In the terminals of a surge protector for indoor 230 V boards, copper wires of 4 to 25 mm² or 4 x 1.5 mm comb pins are clamped against the back of a copper strap, 7 mm wide and 1.2 mm thick; design the part that draws them there, three per product and 600,000 a year. An M5 screw with a 14 mm shank bears with its tip on the strap's front and, at 2.5 N·m, pulls the part forward with about 2500 N over 8 mm of travel, while the housing keeps it from turning. The wire enters along the strap through a fixed mouth 8.2 mm wide, reaching 8 mm behind the strap, and must never slip in behind the clamping face as it rises; there is 11.9 mm between the strap's riser and the end wall, and 15.7 mm between the side walls.

At 600,000 a year, folding strip is cheaper than sawing and drilling solid blocks. The cage is blanked from 1.5 mm DC01 steel, folded on a multi-slide, tapped, carbonitrided and zinc-plated.

The strip forms a loop 11.6 mm wide and 9 mm long. Its 8.6 mm inside width clears both the strap and the wire mouth. The two ends lap in front of the strap and are tapped together, which gives the M5 thread 3 mm of steel, almost four turns, where one layer would give under two. The screw also pins the loop shut.

Beside the jaw, reliefs for the apron's bend leave each leg 6.5 mm wide. The pull there averages 2500 / (2 x 1.5 x 6.5) = 128 MPa; bending in the legs and jaw adds to it and is to be tested.

The apron is a 6.4 mm wide tongue, bent back from the jaw and reaching 8 mm behind its face. That equals the travel, so it still blocks the mouth when the jaw is fully forward, and a wire cannot go in behind it.

CAD program (build123d, mm):

```python
"""Clamp cage. Folded strip, tapped through its lapped ends; the apron shuts the mouth behind the rising jaw.
Drawn fully open: -Y is forward, the strap's back lies at y = -21.3, and the wire enters from +Z."""

from build123d import *

THREAD = 5
TONGUE_Y = -21.9
STRAP_T = 1.2
TIP_Y, CONTACT_Y = TONGUE_Y - STRAP_T / 2, TONGUE_Y + STRAP_T / 2
CAGE_W, CAGE_L, CAGE_T, CAGE_R, CAGE_TRAVEL = 11.6, 9, 1.5, 0.8, 8
NUT_Y, NUT_T, JAW_Y = TIP_Y - 0.3, 2 * CAGE_T + 0.05, CONTACT_Y + CAGE_TRAVEL
LEG_X, JAW_MID, FLAP_Y = (CAGE_W - CAGE_T) / 2, JAW_Y + CAGE_T / 2, (NUT_Y - CAGE_T / 2, NUT_Y - NUT_T + CAGE_T / 2)
CAGE_LINE = [(3.5, FLAP_Y[0]), (-LEG_X, FLAP_Y[0]), (-LEG_X, JAW_MID), (LEG_X, JAW_MID), (LEG_X, FLAP_Y[1]), (-4.5, FLAP_Y[1])]
APRON_W, APRON_Z, NOTCH_Z, NOTCH_H = 6.4, (CAGE_L - CAGE_T) / 2, 2, 1.5
APRON_LINE = [(JAW_MID, 0), (JAW_MID, APRON_Z), (JAW_Y + CAGE_TRAVEL, APRON_Z)]


def bar(u0, u1, v0, v1, mode=Mode.ADD):
    """A rectangle between its bounds."""
    with Locations(((u0 + u1) / 2, (v0 + v1) / 2)):
        Rectangle(abs(u1 - u0), abs(v1 - v0), mode=mode)


def ribbon(line, thickness, radius):
    """The edge view of a strip that is bent along its middle line."""
    with BuildSketch() as edge:
        with BuildLine():
            FilletPolyline(line, radius=radius + thickness / 2)
        trace(line_width=thickness)
    return edge.sketch


with BuildPart() as cage:
    with BuildSketch():
        add(ribbon(CAGE_LINE, CAGE_T, CAGE_R))
    extrude(amount=CAGE_L / 2, both=True)
    with BuildSketch(Plane.YZ):
        bar(JAW_Y - NOTCH_H, JAW_Y + CAGE_T, NOTCH_Z, CAGE_L / 2)
    extrude(amount=CAGE_W / 2, both=True, mode=Mode.SUBTRACT)
    with BuildSketch(Plane.YZ):
        add(ribbon(APRON_LINE, CAGE_T, CAGE_R))
    extrude(amount=APRON_W / 2, both=True)
    with Locations(Plane.XZ.offset(NUT_T - NUT_Y)):
        Hole(THREAD / 2, depth=NUT_T)

result = cage.part
```
